We need the lengthwise members of a small tug's frame, two low and two high, all alike; 120 a year.

- Each fits between two cross rails, 40 mm square, whose facing sides are 520 mm apart. Each cross rail has a 9 mm hole on the long rail's axis, and our stock M8 screws reach 14 mm beyond it.
- Decks, plates and brackets attach with M8 to top, underside and sides. Customers will move them.
- On the low rails a wheel's plate bolts to the outer side at mid-height, 25, 75 and 125 mm from the rear end.
- That wheel pushes up with 460 N, 52.5 mm outside the rail's outer face. A deck will be bolted along the rail's top.

Indoor use, bare hands, no sharp coating damage when things are shifted.

Attachments that customers move rule out fixed holes, so the rail is 40 × 40 aluminium profile with a 10 mm slot in every face. It matches the cross rails' height, and M8 slot nuts go anywhere along it.

It is sawn to 520 mm and anodised. The profile's 6.8 mm core is the tapping size for M8, so both ends are tapped 24 mm deep without drilling. That leaves 10 mm beyond the 14 mm that the screws reach.

The wheel's 460 N acts 75 mm from one end: 460 × 75 × 445 / 520 = 29.5 N m. Counting only the slot lips in the top and bottom faces, the section modulus is about 3400 mm³, so the stress is about 9 MPa. The push also twists the rail with 460 × 0.0725 = 33 N m. The clamped ends and the deck on top must hold that, which is to be tested.

The part in build123d (millimetres):

```python
"""Long rail. It runs forward along z, with the origin at its middle and y up; the rear end is at z = -260."""

from build123d import *

CLEAR = {3: 3.4, 4: 4.5, 5: 5.5, 6: 6.6, 8: 9}
BAR, SLOT, LIP, SLOT_WIDE, SLOT_DEEP = 40, 10.2, 4.5, 20.2, 12.5
BAR_R, BAR_CORE, BAR_WEB, BAR_VOID, BAR_WALL = 1.5, 6.8, 2, 6, 2
CORE_THREAD = 24  # M8 in the rails' ends
FRAME_L = 600
LONG_RAIL_L = FRAME_L - 2 * BAR
UP = (Align.CENTER, Align.CENTER, Align.MIN)


def outline(points, plane=Plane.XY):
    """A closed figure of straight lines, as a sketch."""
    with BuildSketch(plane) as figure:
        with BuildLine():
            Polyline(*points, close=True)
        make_face()
    return figure.sketch


def rods(points, d, low, high):
    """Upright round bars: holes where they are subtracted, bosses where they are added."""
    with BuildPart() as bars:
        with Locations(*[(x, y, low) for x, y in points]):
            Cylinder(d / 2, high - low, align=UP)
    return bars.part


def slotted_square(size, opening, lip, wide, deep, web, core):
    half = size / 2
    with BuildSketch() as section:
        RectangleRounded(size, size, BAR_R)
        groove = [(half, opening / 2), (half - lip, opening / 2), (half - lip, wide / 2), (wide / 2 + web, wide / 2), (half - deep, half - deep - web)]
        with PolarLocations(0, 4):
            add(outline(groove + [(x, -y) for x, y in groove[::-1]]), mode=Mode.SUBTRACT)
        Circle(core / 2, mode=Mode.SUBTRACT)
    return section.sketch


def bar_section():
    """Slot profile 40 x 40, slot 10, with a hollow in each corner."""
    with BuildSketch() as section:
        add(slotted_square(BAR, SLOT, LIP, SLOT_WIDE, SLOT_DEEP, BAR_WEB, BAR_CORE))
        with GridLocations(BAR - 2 * BAR_WALL - BAR_VOID, BAR - 2 * BAR_WALL - BAR_VOID, 2, 2):
            RectangleRounded(BAR_VOID, BAR_VOID, 1, mode=Mode.SUBTRACT)
    return section.sketch


length = LONG_RAIL_L
tapped = True
cross_holes = ()

with BuildPart() as rail:
    extrude(bar_section(), amount=length / 2, both=True)
    if tapped:
        add(rods([(0, 0)], 8, length / 2 - CORE_THREAD, length / 2), mode=Mode.SUBTRACT)
        add(rods([(0, 0)], 8, -length / 2, CORE_THREAD - length / 2), mode=Mode.SUBTRACT)
    for z in cross_holes:
        with Locations((0, 0, z)):
            Cylinder(CLEAR[8] / 2, BAR, rotation=(0, 90, 0), mode=Mode.SUBTRACT)

result = rail.part
```
